A small wheel has to press a tool into its vee with about 10 N, and lift clear when the tool is changed. Design the arm for it.

Looking along the tool, from its axis (rear, up): the arm pivots on a 6 mm shoulder screw, 10 long, at (38, -6), against a flat wall. The wheel, 19 in diameter on an M5 screw, sits at (0, 12.5) on a 6 mm shank; it runs on a spacer beside the arm, on the side away from the wall. A coil spring of 7 mm diameter pushes rearward with 15 N at height -32, its axis 5 from the wall, and it needs seating at 33 rearward. A fixed 6 mm pin at (24, -8), standing 10 out of the wall, is there for a hand-set M4 screw that limits the drop and can hold the arm open.

From that position the arm swings 6° down for 3 mm shanks and 12° up. The tool room is gritty. 25 a year.

Wheel above and spring below the pivot make this a bell crank. The spring acts 26 mm below the pivot and the wheel 38 mm in front of it, so 15 N becomes 15 x 26 / 38 = 10 N on the tool.

It is milled from 6061 plate, pivot bore and wheel thread in one set-up, square to the face that the spacer sits on, so that the wheel runs parallel to the tool. The arm is 9.9 thick on the 10 mm shoulder, which leaves 0.1 mm to turn freely.

The upper bar is 12 high and the leg 14 wide. Stress is no issue: 390 N mm over 238 mm³ is under 2 MPa. Threads and bores need the metal. The M5 thread for the wheel uses the full thickness, and the M4 for the hand screw runs down through the whole bar, right over the pin.

A pocket of 7.5 mm, 2 deep, in the leg's front face keeps the spring in place. The wheel's end is rounded to 6 mm radius.

The model, in CadQuery:

```python
"""Hold-down arm. The spring at its foot presses the presser on the tool; the thumb screw limits its drop, and screwed down holds it open."""

import cadquery as cq

TOOL_D = 6
ARM_T, ARM_PIVOT, ARM_BOSS, ARM_NOSE, ARM_FOOT = 10, (38, -6), 7, 6, -39
PRESSER_D = 19
ARM_PIN = (24, -8)
SPRING_Z = -32
SPRING_SEAT = (7.5, 2)
PRESSER_Z = (PRESSER_D + TOOL_D) / 2

y, z = ARM_PIVOT
arm = (
    cq.Workplane("YZ", origin=(0.05, 0, 0))
    .moveTo(0, PRESSER_Z + ARM_NOSE)
    .lineTo(y + ARM_BOSS, PRESSER_Z + ARM_NOSE)
    .lineTo(y + ARM_BOSS, ARM_FOOT)
    .lineTo(y - ARM_BOSS, ARM_FOOT)
    .lineTo(y - ARM_BOSS, PRESSER_Z - ARM_NOSE)
    .lineTo(0, PRESSER_Z - ARM_NOSE)
    .threePointArc((-ARM_NOSE, PRESSER_Z), (0, PRESSER_Z + ARM_NOSE))
    .close()
    .extrude(ARM_T - 0.1)
    .edges("|X")
    .filter(lambda e: abs(e.Center().y - y) < ARM_BOSS + 1)
    .fillet(3.1)
)

pivot = cq.Workplane("YZ").center(y, z).circle(6 / 2).extrude(ARM_T)  # H7 on the shoulder screw
presser = cq.Workplane("YZ").center(0, PRESSER_Z).circle(5 / 2).extrude(ARM_T)  # M5
thumb_screw = (
    cq.Workplane("XY", origin=(ARM_T / 2, ARM_PIN[0], PRESSER_Z - ARM_NOSE))
    .circle(4 / 2)
    .extrude(2 * ARM_NOSE)
)  # M4
spring_seat = (
    cq.Workplane("XZ", origin=(ARM_T / 2, y - ARM_BOSS, SPRING_Z))
    .circle(SPRING_SEAT[0] / 2)
    .extrude(-SPRING_SEAT[1])
)

result = arm.cut(pivot).cut(presser).cut(thumb_screw).cut(spring_seat)
```
